A bolt cutter's two jaws turn on two parallel bolts. A strap in front and another behind hold those bolts together against the cut. We need 20,000 a year, and front and rear should be the same piece.

Measured from the strap's centre:
- Bolt axes at x = ±35 mm, shanks 19.85 mm in diameter.
- The jaws push the bolts apart with 110 kN, shared by the two straps.
- Play at the bolts must not let the cutting edges part.
- Under each bolt's head a nib, 2.5 mm in radius, reaches 11.7 mm from the axis towards the centre and 7 mm deep. It must stop the bolt from turning.
- The bolt's shank is 35 mm long. It passes the front strap and a 16.1 mm gap, and must end inside the rear strap.
- Washers 30 mm across bear on the rear strap.
- Rod seats against the edges from y = 23 mm, so stay below that.

Used outdoors, in grit and rain.

Each strap is a tension plate for 55 kN with two accurate holes. I laser cut it from 42CrMo4 plate, ream both holes in one jig, harden it to about 40 HRC and blacken it. A flat outline like this needs no forging die.

The shank sets the least thickness: (35 − 16.1) / 2 = 9.45 mm. I take 10 mm, and the shank ends 1.1 mm inside the rear strap. The width is 44 mm, which stays 1 mm clear of the rod's seat. Beside a 20 mm hole that leaves 24 × 10 mm, or 55,000 / 240 = 230 MPa. The ends are arcs of a 112 mm circle, with 11 mm of steel beyond each hole.

The holes are 69.85 mm apart, so bolts at 70 mm already bear on the outer, loaded side. Each hole has a rounded corner towards the centre, reaching 12.1 mm, for the nib. That is the unloaded side, and with a corner in every hole one plate serves front and rear.

The part in CadQuery (millimetres):

```python
"""Strap."""

from math import acos, cos, sin, sqrt
import cadquery as cq

PIVOT_X = 35  # jaw bolts from the middle
JAW_BORE = 20
PLAY = 0.15  # off the bolts' shanks
STRAP_L, STRAP_W, STRAP_T, STRAP_R = 112, 44, 10, 2
STRAP_X = PIVOT_X - PLAY / 2  # the bolts already bear on the loaded side of its holes, so that their play can't part the edges
NIB_TO = 11.7
NIB_R = 2.5
NIB_SEAT_TO = NIB_TO + 0.4  # a corner on the unloaded side of each strap hole


def nibbed(d, reach):
    """A circle drawn out along +X to a rounded nib."""
    lean = acos((d / 2 - NIB_R) / (reach - NIB_R))
    heel_x, heel_y = d / 2 * cos(lean), d / 2 * sin(lean)
    toe_x, toe_y = reach - NIB_R + NIB_R * cos(lean), NIB_R * sin(lean)
    return (
        cq.Workplane("XY")
        .moveTo(heel_x, heel_y)
        .threePointArc((-d / 2, 0), (heel_x, -heel_y))
        .lineTo(toe_x, -toe_y)
        .threePointArc((reach, 0), (toe_x, toe_y))
        .close()
    )


corner_x = sqrt((STRAP_L / 2) ** 2 - (STRAP_W / 2) ** 2)
hole = nibbed(JAW_BORE, NIB_SEAT_TO).extrude(STRAP_T).translate((-STRAP_X, 0, 0))

strap = (
    cq.Workplane("XY")
    .moveTo(corner_x, -STRAP_W / 2)
    .threePointArc((STRAP_L / 2, 0), (corner_x, STRAP_W / 2))
    .lineTo(-corner_x, STRAP_W / 2)
    .threePointArc((-STRAP_L / 2, 0), (-corner_x, -STRAP_W / 2))
    .close()
    .extrude(STRAP_T)
    .edges("|Z")
    .fillet(STRAP_R)
    .cut(hole)
    .cut(hole.mirror("YZ"))
)

result = strap
```
